This is the upper half of a cement mixer's drum, 3,000 a year, made by a works without a large press. Heights are from the joint with the lower half, whose flange has a radius of 372 mm. Ten M8 screws clamp the joint on a 353 mm radius over a gasket 1.6 mm thick when squeezed. Two mixing blades end inside in flat tabs, opposite each other at 336 mm radius, each held by an M8 screw 187 mm up and, seen from the mouth, 6° anticlockwise of a joint screw; the tabs reach up to 207 mm. The drum tilts about an axis 55 mm below the joint and must swing past a frame beam 530 mm from that axis without nipping fingers. Shovels strike the mouth, which needs at least 350 mm of opening.

Spinning over a mandrel suits a round shell of this size and needs no press. The material is 1.9 mm DC01, a steel that stretches well. Wet concrete at 0.2 bar stresses the wall by only 0.02 x 336 / 1.9 = 3.5 MPa, so the thickness is there for wear and dents.

The wall is straight, 338 mm in outer radius, until about 210 mm up, so the blades' tabs lie flat. A 40 mm shoulder radius then leads into a cone that closes to an opening of about 410 mm. The rim stays within 505 mm of the tilt axis, 25 mm clear of the beam.

The mouth's edge is rolled outward and laid back 18 mm along the cone, which stiffens it and turns the cut edge away from the mouth. That edge stands open, 4 mm off the cone, where fingers that grip the rim can reach it, so its corners must be rounded before it is rolled. At the joint the flange runs to 380 mm and turns down 8 mm, over the lower flange and gasket, so spilt mix drips past the seam. Screw holes are drilled after forming.

CAD program (CadQuery, mm):

```python
"""Upper shell."""

import math

import cadquery as cq

M8_HOLE = 9
SKIN = 1.9
SQUEEZED = 1.6
MODULE = 5
PINION_TEETH = 12
SHIFT = 0.3
RING_BACK = 12.25
MESH_LIFT = 1.5  # the joint lies over a ring gear, whose pinion turns on the tilt axis; this slack in their mesh raises gear and joint
RING_PITCH = MODULE * (PINION_TEETH / 2 + SHIFT) + MESH_LIFT
RING_TOP = RING_PITCH + 1.25 * MODULE + RING_BACK
JOINT_R, JOINT_SCREWS, JOINT_PHASE = 353, 10, 16
FLANGE_BEND = 6
SHELL_Z = RING_TOP + SKIN + SQUEEZED
SHELL_R, SHELL_FLANGE, SHELL_LIP, SHOULDER, SHOULDER_R = 338, 380, 8, 224, 40
MOUTH_R, MOUTH_Z, HEM_R, HEM_L = 207.5, 399, 2, 18  # the mouth's edge is rolled outward and lies back along the cone
BLADE_PHASE, BLADE_SCREW = -50, 242  # above the tilt axis, as SHELL_Z is, not above the joint; the screw sits below the shoulder, where the blade's tab lies flat

LEAN = math.atan2(SHELL_R - MOUTH_R, MOUTH_Z - SHOULDER)  # the cone's angle from the vertical
BEND_Z = SHOULDER - SHOULDER_R * math.tan(LEAN / 2)  # the shoulder's bend starts here


def shoulder(radius):
    """The point where the shoulder's bend runs into the cone."""
    return (SHELL_R - SHOULDER_R + radius * math.cos(LEAN), BEND_Z + radius * math.sin(LEAN))


def mouth(out, up):
    """A point by the mouth's edge, measured square to the cone and up along it."""
    return (
        MOUTH_R + out * math.cos(LEAN) - up * math.sin(LEAN),
        MOUTH_Z + out * math.sin(LEAN) + up * math.cos(LEAN),
    )


shell = (
    cq.Workplane("XZ")
    # the outside, from the lip of the flange to the edge of the mouth's hem
    .moveTo(SHELL_FLANGE, -SHELL_LIP)
    .lineTo(SHELL_FLANGE, SKIN - FLANGE_BEND)
    .tangentArcPoint((SHELL_FLANGE - FLANGE_BEND, SKIN), relative=False)
    .lineTo(SHELL_R + FLANGE_BEND, SKIN)
    .tangentArcPoint((SHELL_R, SKIN + FLANGE_BEND), relative=False)
    .lineTo(SHELL_R, BEND_Z)
    .tangentArcPoint(shoulder(SHOULDER_R), relative=False)
    .lineTo(*mouth(0, 0))
    .threePointArc(mouth(HEM_R, HEM_R), mouth(2 * HEM_R, 0))
    .lineTo(*mouth(2 * HEM_R, -HEM_L))
    # and back along the other side of the sheet
    .lineTo(*mouth(2 * HEM_R + SKIN, -HEM_L))
    .lineTo(*mouth(2 * HEM_R + SKIN, 0))
    .threePointArc(mouth(HEM_R, HEM_R + SKIN), mouth(-SKIN, 0))
    .lineTo(*shoulder(SHOULDER_R - SKIN))
    .tangentArcPoint((SHELL_R - SKIN, BEND_Z), relative=False)
    .lineTo(SHELL_R - SKIN, SKIN + FLANGE_BEND)
    .tangentArcPoint((SHELL_R + FLANGE_BEND, 0), relative=False)
    .lineTo(SHELL_FLANGE - FLANGE_BEND, 0)
    .tangentArcPoint((SHELL_FLANGE - SKIN, SKIN - FLANGE_BEND), relative=False)
    .lineTo(SHELL_FLANGE - SKIN, -SHELL_LIP)
    .close()
    .revolve(360, (0, 0, 0), (0, 1, 0))
)

joint_holes = (
    cq.Workplane("XY")
    .polarArray(JOINT_R, JOINT_PHASE, 360, JOINT_SCREWS)
    .circle(M8_HOLE / 2)
    .extrude(2 * SHELL_LIP, both=True)
)

blade_angle = math.radians(BLADE_PHASE)
blade_holes = (
    cq.Workplane(
        cq.Plane(
            origin=(0, 0, BLADE_SCREW - SHELL_Z),
            xDir=(0, 0, 1),
            normal=(math.cos(blade_angle), math.sin(blade_angle), 0),
        )
    )
    .circle(M8_HOLE / 2)
    .extrude(SHELL_FLANGE, both=True)
)

result = shell.cut(joint_holes).cut(blade_holes)
```
